This part closes the lower end of a press brake's hydraulic cylinder and guides and seals its chromed 160 mm rod, which moves at up to 60 mm/s; two go in each machine, 300 a year. The barrel ends in a flat face 230 mm wide with a 180 mm bore and four M16 threads on a 176 mm square; an oil port opens into the bore 48 mm above that face, parts on the rod rise to 42 mm below it, and the space around is 250 mm wide. It takes a wiper 160 x 172 x 7, a U-cup 160 x 175 x 10, guide tape 25 x 2.5 and an O-ring 171 x 5, and must hold 295 bar if a valve sticks, which is 158 kN on the ring between bore and rod.

Only 10 mm of radius lies between rod and bore, so the grooves can't all sit in the spigot. I turn the part from a flame-cut C45 blank, with a square flange under the barrel and a round spigot in its bore.

- **U-cup and wiper:** their grooves are in the flange. In the spigot, the U-cup's 175 mm groove would leave a wall of only 2.5 mm.
- **Guide tape and O-ring:** they are in the spigot, one above the other, so neither groove thins the wall behind the other.
- **Bore:** at 160.5 mm it stays clear of the rod, which touches only the tape and the seals.
- **Spigot:** 45 mm long, it ends 3 mm below the oil port.
- **Flange:** 30 mm thick, it leaves 12 mm above the parts on the rod. The screw heads are sunk 12 mm.
- **Screws:** four M16 carry 157,600 / (4 × 157) = 251 MPa in the fault case.

The part in OpenSCAD (millimetres):

```openscad
// Gland. z is the height above the machine's floor: the barrel's face is at z = 1680, and the spigot points up.

$fn = 192;
eps = 0.01;

CLEAR = 17.5;  // M16 clearance hole
HEAD = 24;     // M16 screw head
BORE = 180;
ROD_D = 160;
BARREL_W = 230;
GLAND_FLANGE = 30;
GLAND_SPIGOT = 45;
GLAND_SCREWS = [for (x = [-88, 88], y = [-88, 88]) [x, y]];
WIPER_Z = 1653;
ROD_SEAL_Z = 1665;
GLAND_O_RING_Z = 1687;
ROD_GUIDE_Z = 1695;
GLAND_GROOVES = [
    [ROD_D + 12, WIPER_Z, 7],
    [ROD_D + 15, ROD_SEAL_Z, 11],
    [ROD_D + 5, ROD_GUIDE_Z, 25]
];  // diameter, lower edge, width

seat = 1680;
corner = 20;
lead_in = 2;

module disc(d, z0, z1) {
    translate([0, 0, z0])
        cylinder(d = d, h = z1 - z0);
}

module flange() {
    translate([0, 0, seat - GLAND_FLANGE])
        linear_extrude(GLAND_FLANGE)
            offset(r = corner)
                square(BARREL_W - 2 * corner, center = true);
}

// Spigot with a chamfered end, rooted in the flange.
module spigot() {
    r = (BORE - 0.06) / 2;
    top = seat + GLAND_SPIGOT;
    rotate_extrude()
        polygon([
            [0, seat - 1],
            [r, seat - 1],
            [r, top - lead_in],
            [r - lead_in, top],
            [0, top]
        ]);
}

module o_ring_groove() {
    rotate_extrude()
        translate([BORE / 2 - 4, GLAND_O_RING_Z - 3.3])
            square([5, 6.6]);
}

// Clearance hole for a screw, counterbored by sunk.
module cleared(depth, sunk) {
    translate([0, 0, -eps]) {
        cylinder(d = CLEAR, h = depth + 2 * eps);
        cylinder(d = HEAD + 2, h = sunk + eps);
    }
}

difference() {
    union() {
        flange();
        spigot();
    }
    disc(ROD_D + 0.5, seat - GLAND_FLANGE - eps, seat + GLAND_SPIGOT + eps);
    for (g = GLAND_GROOVES)
        disc(g[0], g[1], g[1] + g[2]);
    o_ring_groove();
    for (p = GLAND_SCREWS)
        translate([p[0], p[1], seat - GLAND_FLANGE])
            cleared(GLAND_FLANGE, 12);
}
```
